At the tip of each drone arm is a position light. You're designing its window, which also has to hold the light's circuit board.

The arm ends in a carbon tube of 40 mm outside and 37 inside. Take its end face as zero, outward positive. The board, 39.4 mm across and 1.6 thick, lies against that face; it has a flat at the top, 18.5 mm from the axis, and must not turn. It is lacquered against the wet. Keep 4 mm free in front of it for the LEDs. The motor housing starts at -14 mm. Beside the tube, below its centre, a cast arm passes 25.7 mm from the axis; straight below there is room. The tube can't be drilled this close to its end.

The window takes crop spray with its solvents and wetting agents, knocks in the pickup, and vibration, and a contractor must be able to change it with ordinary hand tools. 8,000 a year.

Light out and knocks in: that means a clear, tough plastic, moulded in one piece as window and holder. Polycarbonate is the usual one, but under lasting tension it cracks in the solvents of many crop sprays, and the clamp screw keeps the holder in tension. So the window is of transparent nylon 12, which is clear and tough too and stands up to them far better.

Since the tube can't be drilled, the rear is a slit collar that closes on it with one M3 screw and locknut. Its ear points straight down, where there is room. The collar grips the last 12 mm of the tube and starts 2 mm clear of the motor housing. Its seat is bored straight after moulding, because a drafted bore would grip at one end only.

The collar is weak against its screw. The pull acts 5.8 mm outside the middle of a wall 3.5 mm thick and 11 mm long, which reaches its yield of some 60 MPa at about 200 N; an M3 tightened to 1 N m pulls with about 1700 N. So the screw also carries a washer, 9 mm across and 0.8 thick, inside the slit, as a stop for the ear's two halves. At 200 N the wall lifts off the tube over some 22 mm beside the ear. With the nylon's stiffness of 1500 MPa each half then tips by 1160 x 22 / (6 x 1500 x 39) = 0.07 rad, which would close the slit by 1.4 mm at the ear's end. The washer leaves only 0.8 mm, so the halves meet it at little over 100 N, with the wall near half its yield, and further tightening presses them onto the washer instead of bending the wall. Any play on the tube comes out of the same 0.8 mm: 0.1 mm on the diameter takes 0.3 mm and leaves 0.5 mm, enough for a pull of some 70 N, but 0.25 mm would take it all and leave no grip. So the seat may be at most 0.1 mm wider than the tube.

At 1 N m the screw's head, 5.5 mm across over a 3.4 mm hole, would press on the nylon with 1700 / 14.7 = 116 MPa and sink in, and so would the nut. So a washer 7 mm across and 0.5 thick lies under each of them, which brings this down to 1700 / 29.4 = 58 MPa, just below the yield.

The fitting instructions must say: never leave out a washer, least of all the one in the slit, and tighten only until the window no longer turns by hand. At 100 N the collar already holds with over 100 N of friction, plenty for a window of some 17 g.

A shoulder inside traps the board against the tube's end, so the board needs no screws. A small key over its flat stops it turning. In front of it 5.4 mm stays free for the LEDs, behind a 2.5 mm window.

Eight ribs along the outside bring the diameter from 47 to 50 mm, or 50.2 mm over their corners, which still passes the cast arm by 0.6 mm. Two blades, one from each mould half, form the slit, 1.6 mm wide where they meet.

The part in OpenSCAD (millimetres):

```openscad
// Lamp lens, of transparent nylon 12. x runs outward along the tube's axis, and the tube's end face lies at x = 58; z is up.

$fn = 192;

DRAFT = 1;
SLIT_WAIST = 1.6;  // a collar's slit at its narrowest, where the blades of the mould's halves meet
CLEAR = 3.4;  // clearance hole of the M3 screw
SOCKET_DRAFT = 0.6;
TUBE_D = 40;
TUBE_END = 58;
LAMP_X = 46;
LAMP_END = 70;
LAMP_D = 47;
LAMP_RIBS = 8;
LAMP_SCREW = [51, -27.5];  // x, z
LAMP_BORE_END = TUBE_END + 0.4;
LAMP_FLUTE = 1.5;
LAMP_BOARD_T = 1.6;
LAMP_BOARD_FLAT = 18.5;
ALONG_X = [0, 90, 0];
ALONG_Y = [-90, 0, 0];

r = LAMP_D / 2;
seat = TUBE_END + LAMP_BOARD_T;
screw_x = LAMP_SCREW[0];
screw_z = LAMP_SCREW[1];
eps = 0.01;

// A rectangle at z0, every side moving inward toward z1.
module drafted(x0, x1, y0, y1, z0, z1, draft = DRAFT) {
    size = [x1 - x0, y1 - y0];
    by = (z1 - z0) * tan(draft);
    translate([(x0 + x1) / 2, (y0 + y1) / 2, z0])
        linear_extrude(height = z1 - z0, scale = [1 - 2 * by / size[0], 1 - 2 * by / size[1]])
            square(size, center = true);
}

module slab(x0, x1, y0, y1, z0, z1) {
    translate([x0, y0, z0])
        cube([x1 - x0, y1 - y0, z1 - z0]);
}

// A slit across y, within the spans xs and zs, as the blades of two mould halves, the lower and the upper.
// They shut on each other along the slanted line from start to end (x, z), where the slit has its width; each thickens away from that line.
module slit_blades(width, start, end, xs, zs) {
    slope = (end[1] - start[1]) / (end[0] - start[0]);
    reach = 2 * (zs[1] - zs[0]);
    waist = width / 2;
    wide = waist + reach * tan(SOCKET_DRAFT);
    intersection() {
        slab(xs[0], xs[1], -2 * width, 2 * width, zs[0], zs[1]);
        translate([start[0], 0, start[1]])
            multmatrix([[1, 0, 0, 0], [0, 1, 0, 0], [slope, 0, 1, 0], [0, 0, 0, 1]])
                rotate([90, 0, 90])
                    linear_extrude(height = 2 * reach, center = true)
                        polygon([[-wide, -reach], [wide, -reach], [waist, 0],
                                 [wide, reach], [-wide, reach], [-waist, 0]]);
    }
}

// The core's blade and the cavity's. In the ear, a 0.8 mm washer on the screw fills half of the slit and stops the squeeze.
module lens_slit() {
    ear = 4 - screw_z;
    end = TUBE_END - 1;
    rotate(ALONG_X)
        slit_blades(SLIT_WAIST, [r, end], [ear, LAMP_X], [19, ear + 1], [LAMP_X - eps, end]);
}

module lamp_lens() {
    difference() {
        union() {
            rotate(ALONG_X)
                rotate_extrude()
                    polygon([[TUBE_D / 2 - 0.02, LAMP_X], [r, LAMP_X], [r - 0.4, LAMP_END - 3], [r - 2.5, LAMP_END],
                             [18, LAMP_END], [16.5, LAMP_END - 2.5], [0, LAMP_END - 2.5],
                             [0, LAMP_END - 5], [18.2, LAMP_END - 5], [18.4, seat], [TUBE_D / 2 - 0.18, seat]]);
            for (k = [0 : LAMP_RIBS - 1])
                rotate([360 * (k + 0.5) / LAMP_RIBS, 0, 0])
                    rotate(ALONG_X)
                        drafted(-2.4, 2.4, r - LAMP_FLUTE, r + LAMP_FLUTE, LAMP_X, LAMP_END - 4);
            rotate(ALONG_X)
                drafted(r - 2, -screw_z + 4, -4.5, 4.5, LAMP_X, screw_x + 4.5);
            slab(LAMP_BORE_END, seat + 0.5, -6, 6, LAMP_BOARD_FLAT + 0.15, TUBE_D / 2 + 1);  // keys the board
        }
        lens_slit();
        rotate(ALONG_X)
            translate([0, 0, LAMP_X - eps])
                cylinder(r = TUBE_D / 2, h = LAMP_BORE_END - LAMP_X + eps);
        rotate(ALONG_Y)
            translate([screw_x, -screw_z, -6])
                cylinder(d = CLEAR, h = 12);
    }
}

lamp_lens();
```
